At each end of a motor's winding the coils of three phases lie in concentric rings. This part separates the outermost phase from the next one inward.
- Outer ring: inner face at 31.2 mm radius. Next ring: outer face at 30.3 mm.
- Both rings are 8.5 mm wide along the axis.
- The outer phase fills three arcs of about 75°, with about 45° free between them.
- The phases run from a 230 V drive; the winding may reach 130 °C.
- It is slipped in from the end after winding, before lacing and varnishing.
- 10,000 a year.

Only 0.9 mm lies between the two rings, so this has to be a film. I use polyester, 0.25 mm thick, which suits 130 °C and leaves 0.65 mm for uneven wires and varnish.

A strip 10 mm wide covers the 8.5 mm rings with 1.5 mm to spare. It is cut on a steel-rule die and rolled hot, so it holds its curve while the coils are laced. Its outer face is at 31.2 mm, against the outer phase.

The strip sweeps 358°, about 194 mm of film. The remaining gap of about 1 mm avoids an overlap that would double the thickness. It does no harm when it is turned to one of the free arcs, where there are no outer coils to part.

The part in OpenSCAD (millimetres):

```openscad
// Outer phase paper. It parts the end turns of this phase from those of the next tier inward.

$fn = 360;

U = 0;
V = 1;
W = 2;

TIER_R = [33.2, 28.3, 23.4];  // U, V, W: the end turns lie in one tier for each phase
TIER_T = 4;
PAPER_T = 0.25;
PAPER_W = 10;
PAPER_SWEEP = 358;

function paper_radius(phase) = TIER_R[phase] - TIER_T / 2 - PAPER_T;

phase = U;

module paper() {
    rotate_extrude(angle = PAPER_SWEEP)
        translate([paper_radius(phase), 0])
            square([PAPER_T, PAPER_W]);
}

paper();
```
